Some water gets past a wiper on the dry side of a grinding chamber's wall and drips from a round shield that swings 15 mm each way along the wall. Catch it and lead it back through a slot in the wall, 30 mm wide and 6 mm high. Heights count from the slot's lower edge, distances from the wall's dry face. The shield's lowest point is 38 mm up and 7 to 10 mm out. A moving table stands 21 mm out, and a casting's foot passes 16 mm up from 14 mm out. The drips carry abrasive. The part is welded to the stainless wall; 40 a year.

The space is a narrow gap, so the gutter is a shallow tray that uses the wall as its fourth side. It stands 17 mm out, 4 mm short of the table. Its rim reaches 12 mm above the slot's edge, which leaves 4 mm under the passing foot.

Inside the front lip there are 15 mm, so drips at 7 to 10 mm land well within it. The length of 140 mm covers the 30 mm swing with room for water that runs along the shield's curved edge. The floor's upper face is level with the slot's lower edge. It has no slope, so a thin film stays behind after grinding. Abrasive settles in it and would in time block the slot, so the gutter must be rinsed whenever the chamber is cleaned. Table and foot leave no way in from the dry side: the thin tip of a wash bottle goes through the slot from the chamber and is pointed gently toward each end in turn, and the water brings the grit back out through the slot.

Laser-cut 304 sheet, 1.9 mm thick, is folded up on three sides. The two corners are welded shut, and pickling restores the surface.

The model, in CadQuery:

```python
"""Gutter. Hangs on the wall at x = 0, under the splash shield, and leads what passes the wiper back into the wet room; its corners are welded. z = 0 is the floor's underside, 1.9 mm below the slot's lower edge; the dry side lies toward -x."""

import cadquery as cq

INOX = 1.9  # stainless
GUTTER_L = 140
GUTTER_W = 17
GUTTER_H = 14

half = GUTTER_L / 2
bend = 2 * INOX  # outer radius; the inner radius is the sheet thickness

# floor and end walls
ends = (
    cq.Workplane("YZ")
    .moveTo(-half, GUTTER_H)
    .vLineTo(bend)
    .tangentArcPoint((bend, -bend))
    .hLineTo(half - bend)
    .tangentArcPoint((bend, bend))
    .vLineTo(GUTTER_H)
    .hLine(-INOX)
    .vLineTo(bend)
    .tangentArcPoint((-INOX, -INOX))
    .hLineTo(bend - half)
    .tangentArcPoint((-INOX, INOX))
    .vLineTo(GUTTER_H)
    .close()
    .extrude(bend - GUTTER_W)
)

# floor and front wall
front = (
    cq.Workplane("XZ")
    .moveTo(-GUTTER_W, GUTTER_H)
    .vLineTo(bend)
    .tangentArcPoint((bend, -bend))
    .hLineTo(0)
    .vLine(INOX)
    .hLineTo(bend - GUTTER_W)
    .tangentArcPoint((-INOX, INOX))
    .vLineTo(GUTTER_H)
    .close()
    .extrude(half - bend, both=True)
)

result = ends.union(front)
```
